Inside a foam model fuselage, a deck must carry a 400 g battery, 45 × 140 × 35 mm, which starts 115 mm aft of the spinner's tip, slides 40 mm aft for balance and pulls with 31 N at 8 g. Behind it sits a 28 × 40 mm receiver centred 358 mm aft; below lie a 26 × 66 mm speed controller centred at 208 and motor plugs at 141, both fitted from above, and the controller's leads come up near 316. The fuselage's outer skin at this height is 32 mm from the centre at 120 mm aft and 42 mm from 230 aft, the battery is held by two 20 mm straps at 184 and 242, and 3,000 decks are needed a year.

This is a flat deck with holes, so I cut it by laser from 3 mm birch plywood. A moulded tray would need ribs and a tool for the same job.

It widens from 24 mm each side of centre at the front to 34 mm from 230 mm aft. That leaves about 8 mm of foam outside its edges, which are glued into slots in both shells. It runs from 120 to 380 mm, so it also carries the receiver.

Three windows, each 30 mm wide, open it for the motor's plugs (30 mm long), the controller (72 mm) and the controller's leads (36 mm). The straps pass through 23 × 3 mm slots at the battery's flanks, so they pull straight down. The narrowest strip outside a slot is about 4 mm, at the front pair. All the corners of the outline and the windows are rounded 4 mm.

The model, in OpenSCAD:

```openscad
// Tray.

$fn = 96;

TRAY = [[24, 120], [34, 230], [34, 380]];  // half outline
TRAY_T = 3;
TRAY_WINDOW_Y = 316;
BULLET_Y = 141;
BATTERY = [45, 140, 35];  // 4 cells, 4000 mAh
STRAP_W = 20;
STRAP_T = 1.5;
STRAP_YS = [184, 242];
ESC = [26, 66, 10];
ESC_Y = 208;

module tray_outline() {
    mirrored = [for (i = [len(TRAY) - 1 : -1 : 0]) [-TRAY[i][0], TRAY[i][1]]];
    offset(r = 4) offset(delta = -4)
        polygon(concat(TRAY, mirrored));
}

// A slot along y, with its overall length and width.
module slot(length, width) {
    hull()
        for (side = [1, -1])
            translate([0, side * (length - width) / 2])
                circle(d = width);
}

module rounded_rectangle(width, length, radius) {
    offset(r = radius)
        square([width - 2 * radius, length - 2 * radius], center = true);
}

module tray() {
    linear_extrude(height = TRAY_T)
        difference() {
            tray_outline();
            for (side = [1, -1], y = STRAP_YS)
                translate([side * (BATTERY[0] + STRAP_T) / 2, y])
                    slot(STRAP_W + 3, TRAY_T);
            // windows for the motor's plugs, for the controller, and for its leads
            for (window = [[BULLET_Y + 2, 30], [ESC_Y, ESC[1] + 6], [TRAY_WINDOW_Y, 36]])
                translate([0, window[0]])
                    rounded_rectangle(ESC[0] + 4, window[1], 4);
        }
}

tray();
```
